An air shower is delivered assembled and lifted by crane from four eye bolts in the tops of its two side cases. This part takes two of them and leads their pull into the case.

- Datum: the underside of the case's 1 mm lid, midway between two upright partitions.
- The partitions are 1 mm sheet, with inner faces 359 mm to each side of the datum. They can take the pull only in their own plane; the lid can't take it.
- M10 eye bolts pass down through the lid 335 mm to each side of the datum. Each screws into a nut 17 mm across flats and 8 mm high, which bears on this part from below.
- Load: 400 kg. Four slings seldom share evenly, so two opposite eyes may carry everything: 400 × 9.81 / 2 = 1,962 N on one eye, straight up.
- Indoors, up to 85% humidity.
- Needed: 600 a year.

The pull has to reach two thin partitions without bending them or the lid. A beam that spans the 718 mm between them and is welded to both at its ends loads them in their plane.

Each eye is 24 mm from a partition. With 1,962 N on one eye, the moment there is 1,962 × 24 × 694 / 718 = 45,500 N·mm.

The beam is a channel folded from 3 mm stainless steel 304, 40 mm wide with 24 mm legs pointing down. At the eye, with the 11 mm hole taken out, its section modulus is about 760 mm³, so the stress is some 60 MPa, well below yield. A flat strip of the same width and thickness would have 29 × 3² / 6 = 43.5 mm³ and see over 1,000 MPa. The legs are what make it work.

The web lies flat under the lid, and the weld nuts sit between the legs. The steel matches the partitions for TIG welding and needs no paint.

CAD program (CadQuery, mm):

```python
"""Lifting beam. Spans the partitions under the lid, so that the eye bolts pull on them in their plane."""

import cadquery as cq

SHEET = 1
BACKING = 3
CLEAR = {3: 3.4, 4: 4.5, 5: 5.5, 6: 6.6, 10: 11}  # clearance holes
BAY = 360
LIFT_Y = 335
LIFT_BEAM = (40, 24)

width, leg = LIFT_BEAM
length = 2 * (BAY - SHEET)

inside = (
    cq.Workplane("XY", origin=(0, 0, -leg))
    .box(width - 2 * BACKING, length, leg - BACKING, centered=(True, True, False))
    .edges("|Y and >Z")
    .fillet(BACKING)
)

sheet = (
    cq.Workplane("XY", origin=(0, 0, -leg))
    .box(width, length, leg, centered=(True, True, False))
    .edges("|Y and >Z")
    .fillet(2 * BACKING)
    .cut(inside)
    .faces(">Z")
    .workplane(origin=(0, 0, 0))
    .pushPoints([(0, -LIFT_Y), (0, LIFT_Y)])
    .hole(CLEAR[10])
)

result = sheet
```
